- Floor of a hexagonal cabinet that turns on a slewing ring and carries a 1.2 t column.
- Datum: slew axis and the ring's top face.
- Outer ring: 24 M16 screws on 696 mm, bore 628.2 mm.
- Inner ring, fixed: 24 M16 screws on 564 mm, heads 24 mm across, to be retightened from above.
- Slew gearbox: 130 mm pilot, four M10 on 165 mm, centred 192 mm from the axis. Its pinion meshes with the ring, with up to 11 kN at the tooth.
- A slip ring 150 mm across lifts out along the axis. Its torque arm takes two M8 screws, 96 and 120 mm out.
- Control panel: four M8 screws, 140 mm from the axis, 95 and 140 mm to each side.
- A reference screw M8 hangs down 380 mm from the axis.
- Bearings, counter-clockwise seen from above: torque arm 0°, gearbox 90°, panel 270°, reference screw 307.5°.
- Cabinet walls: 784 mm across flats inside, welded on.
- 40 a year.

Tooth mesh decides how this plate is made. If the gearbox seat shifts against the ring seat, the backlash changes, and welding the walls on would shift it. So the S235 plate, 19 mm thick, is laser-cut and tapped flat. After welding, ring seat and gearbox bore are finished from below in one set-up.

The ring seat is 1 mm deep and leaves a 628 mm spigot standing, which centres the ring in its 628.2 mm bore. The remaining 18 mm carries 24 clearance holes of 17.5 mm.

Gearbox, panel and torque arm screw into tapped holes, so nobody needs to hold nuts under the plate. The middle opening is 160 mm, 5 mm clear all round the slip ring. It leaves 47 mm of plate to the gearbox bore, which carries the tooth load.

One 32 mm hole lies on the inner ring's bolt circle. Turning the table brings it over each of the 24 screws, so one hole does for all.

The model, in FreeCAD:

```python
"""Turntable. z is measured up from the floor, x and y from the slew axis; the ring's top face lies at z = 360."""

import math
import FreeCAD as App
import Part
from FreeCAD import Vector

PLATE_6 = 6.35
PLATE_19 = 19.05
SEAT_DEPTH = 1  # milled off the underside where the ring sits
FACED_19 = PLATE_19 - SEAT_DEPTH
LEAD_IN = 1  # chamfer at the top of the gearbox bore
CLEAR = {3: 3.4, 4: 4.5, 5: 5.5, 6: 6.6, 8: 9, 10: 11, 12: 13.5, 16: 17.5}
BASE_TOP = 280
SLEW_FLAG_R = 380
SLEW_FLAG_BEARING = 307.5
RING_OUTER_PCD, RING_INNER_PCD, RING_SCREWS, RING_H = 696, 564, 24, 80
RING_SPIGOT_D = 628
RING_ACCESS, RING_ACCESS_BEARING = 32, 30  # a plugged hole in the turntable, behind a door: slewing brings each screw of the inner ring under it
MODULE = 6
RING_TEETH = 82
PINION_TEETH = 18
PINION_Y = MODULE * (RING_TEETH - PINION_TEETH) / 2
REDUCER_PILOT, REDUCER_PCD = 130, 165
SLIP_RING_HOLE = 160
SLIP_ARM_SCREW_X = (96, 120)
HEX_SIDE = 460
HEX_FLAT = HEX_SIDE * math.cos(math.radians(30))
HEX_LOW = BASE_TOP + RING_H
HEX_BEND_R = 8
TURNTABLE_TOP = HEX_LOW + FACED_19
PANEL_X = 170
PANEL_FOOT = 50
DOWN = Vector(0, 0, -1)


def pair(pitch, middle=0):
    return (middle - pitch / 2, middle + pitch / 2)


def polar(r, angle, z=TURNTABLE_TOP):
    return Vector(r * math.cos(math.radians(angle)), r * math.sin(math.radians(angle)), z)


def circle_of(pcd, count, start=45):
    return [polar(pcd / 2, start + 360 * k / count) for k in range(count)]


def bore(places, d):
    return [Part.makeCylinder(d / 2, PLATE_19, p, DOWN) for p in places]


def seat(place, d):
    """A bore that locates something, with its lead-in."""
    lead_in = Part.makeCone(d / 2 + LEAD_IN, d / 2, LEAD_IN, place, DOWN)
    return Part.makeCylinder(d / 2, PLATE_19, place, DOWN).fuse(lead_in)


REDUCER_SPOT = Vector(0, PINION_Y, TURNTABLE_TOP)
RING_OUTER_SPOTS = circle_of(RING_OUTER_PCD, RING_SCREWS, start=7.5)
RING_ACCESS_SPOT = polar(RING_INNER_PCD / 2, RING_ACCESS_BEARING)
REDUCER_SPOTS = [p + Vector(0, PINION_Y, 0) for p in circle_of(REDUCER_PCD, 4)]
SLEW_FLAG_SPOT = polar(SLEW_FLAG_R, SLEW_FLAG_BEARING)
PANEL_FOOT_SPOTS = [Vector(x, -(PANEL_X - PANEL_FOOT / 2 - 5), TURNTABLE_TOP) for x in (*pair(190), *pair(280))]
SLIP_ARM_FOOT = [Vector(x, 0, TURNTABLE_TOP) for x in SLIP_ARM_SCREW_X]


def ring_seat(z, inner):
    land = Part.makeCylinder(HEX_SIDE, SEAT_DEPTH, Vector(0, 0, z), DOWN)
    return land.cut(Part.makeCylinder(inner / 2, SEAT_DEPTH, Vector(0, 0, z), DOWN))


def hex_plate(z):
    corner_r = (HEX_FLAT - PLATE_6) / math.cos(math.radians(30))
    corners = [polar(corner_r, 60 * k, z) for k in range(6)]
    outline = Part.Face(Part.makePolygon(corners + corners[:1]))
    plate = outline.extrude(Vector(0, 0, -PLATE_19))
    upright = [e for e in plate.Edges if e.BoundBox.ZLength > PLATE_19 / 2]
    return plate.makeFillet(HEX_BEND_R + 2, upright)


table = hex_plate(TURNTABLE_TOP)
table = table.cut(ring_seat(HEX_LOW, RING_SPIGOT_D))
table = table.cut(seat(REDUCER_SPOT, REDUCER_PILOT))

holes = bore(RING_OUTER_SPOTS, CLEAR[16])
holes += bore([Vector(0, 0, TURNTABLE_TOP)], SLIP_RING_HOLE)
holes += bore([RING_ACCESS_SPOT], RING_ACCESS)
holes += bore(REDUCER_SPOTS, 10)
holes += bore(PANEL_FOOT_SPOTS + SLIP_ARM_FOOT, 8)
holes += bore([SLEW_FLAG_SPOT], 8)
table = table.cut(holes)

result = table.removeSplitter()
Part.show(result)
```
